- Passes the pull of a load strap from a horizontal beam into the back of an aluminium upright.
- The gap from the beam's front face to the upright is 15 mm.
- The upright is 30 mm wide, with its edges rounded to 2 mm, anodised, and mustn't be scratched when the beam is moved up or down.
- Clamping jaws either side leave 30.6 mm between them. The beam is 38 mm high.
- Two 3.5 mm self-tapping screws come through the beam, 13 mm above and below its mid-height, and reach 9 mm past its front face.
- Load: a jolt of half the weight of a 420 kg payload, shared by two, so 1.03 kN each.
- Outdoor use; 1,200 a year.

This is a plain compression block, so I saw it from flat acetal bar, mill it to thickness, since bar comes slightly oversize, and drill it; no mould is needed for a shape this simple. Acetal slides on anodised aluminium without marking it and takes up little water, so the thickness stays true.

It is 14.9 mm thick, 0.1 mm under the gap. The beam can therefore slide when its clamps are slack, yet bears on the block as soon as the strap pulls. The 30 mm width covers the upright and leaves 0.3 mm to each jaw. The 38 mm height uses the whole beam face.

The upright's rounded edges leave a flat 26 mm wide, so the pressure is 1,030 / (26 × 38) = 1.0 MPa, very little for acetal. Two 2.9 mm pilot holes run right through, which suits drilling and leaves room for the screws' 9 mm. Their points take about 3 mm of that, so the full thread grips about 6 mm, enough for screws that only hold the block to the beam.

The part in build123d (millimetres):

```python
"""Saddle. Lies between two jaws, and passes the strap's pull into the back of the upright. z = 0 lies on the beam."""

from build123d import *

UPRIGHT_Y = 33.5
UPRIGHT_W = 30
UPRIGHT_D = 45
STRAP_Y = 71
STRAP_H = 38
JAW_FIX_Z = 13
JAW_PILOT, SADDLE_T = (2.9, 17), STRAP_Y - UPRIGHT_Y - UPRIGHT_D / 2 - 0.1
LOW = (Align.CENTER, Align.CENTER, Align.MIN)


def holes(d, *places):
    """Through holes along z."""
    with Locations(*places):
        Hole(d / 2)


with BuildPart() as part:
    Box(UPRIGHT_W, STRAP_H, SADDLE_T, align=LOW)
    holes(JAW_PILOT[0], (0, JAW_FIX_Z), (0, -JAW_FIX_Z))

result = part.part
```
